- Carries a removable 34 x 18 mm circuit board on the back of a live cockroach; 50 a year.
- Datum: the board's flat underside, x from its front edge, y from the midline.
- Under the board hang four magnets, 3 mm across and 1 mm tall, at x = 8.3 and 22.3, y = ±3. This part holds a 3 x 0.5 mm disc facing each, and the two mustn't touch.
- It may be fixed to one back plate only. On the midline that plate runs from x = 3.9 to 11.8, about 2.4 mm below the datum; 5.5 mm to either side it is 1 mm lower. Its shape varies between animals.
- The plate in front (2 mm below the datum) and the abdomen behind (2.5 mm below) move and must stay free.
- A fingertip presses the board with 2 N, either at x = 20.1, y = -6.7 or at x = 27.3, y = 0.7.
- Every gram counts.

Only one plate may be touched, yet the magnets spread over 14 mm and the finger presses well behind that plate. So the part is a 23 x 14 mm seat on a small foot. The foot, 5.6 x 11 mm, stays within the plate, and its underside is hollowed to an 18 mm radius so that a thin bed of glue fits any animal.

The seat is 1.2 mm thick. The finger acts up to 16 mm behind the foot, which gives 2 × 16 / (14 × 1.2² / 6) = 9.5 MPa, little for printed resin.

Each pocket is 1.8 mm deep: 1 mm of board magnet, 0.3 mm of gap and 0.5 mm of disc. That is deeper than the seat, so the rear pair get round bosses that reach 2.2 mm down, still above the abdomen. The front pair sink into the foot. Pockets are 3.1 mm wide with a 0.3 mm lead-in.

The gap allows for thick magnets. Such magnets vary by about 0.1 mm each in thickness, and glue adds some 0.05 mm, so a thick pair takes 1.1 + 0.6 + 0.05 = 1.75 mm and still stays 0.05 mm apart. With a gap of only 0.05 mm that pair would touch, and lift the board 0.2 mm off the seat. The floor under the rear pair is 0.4 mm, which keeps the bosses to 2.2 mm.

It is printed in resin, seat up, which keeps support marks off the face the board lies on. A flat drill sizes the pockets.

The model, in CadQuery:

```python
"""Mount pad. A seat under the circuit board, on a hollow foot that is glued to one plate; its ends stand free over the plates that slide"""

import cadquery as cq

SIDES = {"left": 1, "right": -1}
BOARD_L = 34
MAGNET_T = 1
PAD_MAGNET_T = 0.5
MAGNET_GAP = 0.3  # a thick pair and its glue take up 0.25
MAGNET_X, MAGNET_Y = (8.3, 22.3), 3
MAGNET_PLACES = [(x, side * MAGNET_Y) for x in MAGNET_X for side in SIDES.values()]
POCKET_D, POCKET_LEAD_IN, POCKET_WALL = 3.1, 0.3, 0.8
POCKET_DEPTH = MAGNET_T + MAGNET_GAP + PAD_MAGNET_T
PAD_X, PAD_L, PAD_W, PAD_T, PAD_CORNER, PAD_FLOOR = 2, 23, 14, 1.2, 1.5, 0.4
FOOT_L, FOOT_W, FOOT_DEPTH = 5.6, 11, 4  # within the third thorax plate
VAULT_DEPTH, VAULT_R = 2.2, 18  # the foot's hollow


def vault():
    return cq.Workplane("YZ", origin=(0, 0, -VAULT_DEPTH - VAULT_R)).circle(VAULT_R).extrude(BOARD_L)


foot = (
    cq.Workplane("XY", origin=(MAGNET_X[0], 0, 0))
    .rect(FOOT_L, FOOT_W)
    .extrude(-FOOT_DEPTH)
    .edges("|Z")
    .fillet(PAD_CORNER)
)
pockets = (
    cq.Workplane("XY", origin=(0, 0, -POCKET_DEPTH - PAD_FLOOR))
    .pushPoints(MAGNET_PLACES[2:])
    .circle(POCKET_D / 2 + POCKET_WALL)
    .extrude(POCKET_DEPTH)
)
pad = (
    cq.Workplane("XY", origin=(PAD_X, 0, -PAD_T))
    .box(PAD_L, PAD_W, PAD_T, centered=(False, True, False))
    .edges("|Z")
    .fillet(PAD_CORNER)
    .union(foot)
    .cut(vault())
    .union(pockets)
    .faces(">Z")
    .workplane(origin=(0, 0, 0))
    .pushPoints(MAGNET_PLACES)
    .hole(POCKET_D, POCKET_DEPTH)
    .faces(">Z")
    .edges(cq.selectors.RadiusNthSelector(-1))
    .chamfer(POCKET_LEAD_IN)
)

result = pad
```
